Where each of a robot's two side brushes is driven through the floor of the body, dust and hair must be kept from the gearbox above, so a seal is needed round the shaft. The shaft is 8 mm across, turns at 150 rpm and passes a 9 mm hole in the floor; the gearbox's flat boss, 14 mm across, ends 1.7 mm above that floor. The seal has to add almost no drag to a 0.03 N m drive, and 200,000 are needed a year.

A lip seal would take a noticeable part of 0.03 N m. Dust and hair exert no pressure, so a felt ring is enough, and it tolerates a shaft that isn't quite central.

The ring is 2 mm thick in a 1.7 mm gap. It is squeezed by 15%, which holds it still and closes the way over and under it. A bore of 8.2 mm, 0.1 mm clear of the shaft all round, wouldn't grip, but it wouldn't seal there either: fine dust and single hairs could pass up along the shaft. So the bore is 7.8 mm, and the felt touches the shaft lightly all round. Pressing with some 0.02 N/mm² on 43 mm² of shaft, at a friction of 0.3 and a radius of 4 mm, it then drags with about 0.001 N m, some 3% of the drive's 0.03 N m. At 15 mm across, it covers the whole boss and rests on a band 3 mm wide round the hole in the floor. It is die-cut from sheet, and has no right or wrong side to confuse at assembly.

CAD program (build123d, mm):

```python
"""Felt washer."""

from build123d import *

DRAFT = 0.6


def discs(points, d):
    with BuildSketch() as s:
        with Locations(*points):
            Circle(d / 2)
    return s.sketch


def disc(d):
    return discs([(0, 0)], d)


def pad(sketches, z0, z1, draft=DRAFT, mode=Mode.ADD, on=Plane.XY):
    """Extrudes from z0 to z1 above the plane, narrowing toward z1."""
    solids = []
    for face in (f for s in (sketches if isinstance(sketches, list) else [sketches]) for f in s.faces()):
        face, way = face if face.normal_at().Z > 0 else -face, Vector(0, 0, abs(z1 - z0))
        solid = Solid.extrude_taper(face, way, draft) if draft else Solid.extrude(face, way)
        solids.append((solid if z1 > z0 else solid.mirror(Plane.XY)).moved(on.offset(z0).location))
    if mode != Mode.PRIVATE:
        add(solids, mode=mode)
    return solids


def pocket(sketches, z0, z1, draft=DRAFT, on=Plane.XY):
    pad(sketches, z0, z1, draft, Mode.SUBTRACT, on)


def bores(points, d, z0, z1, on=Plane.XY):
    pocket(discs(points, d), z0, z1, 0, on)


with BuildPart() as p:
    pad(disc(15), 0, 2, 0)
    bores([(0, 0)], 7.8, 0, 2)  # touches the 8 mm shaft lightly all round

result = p.part
```
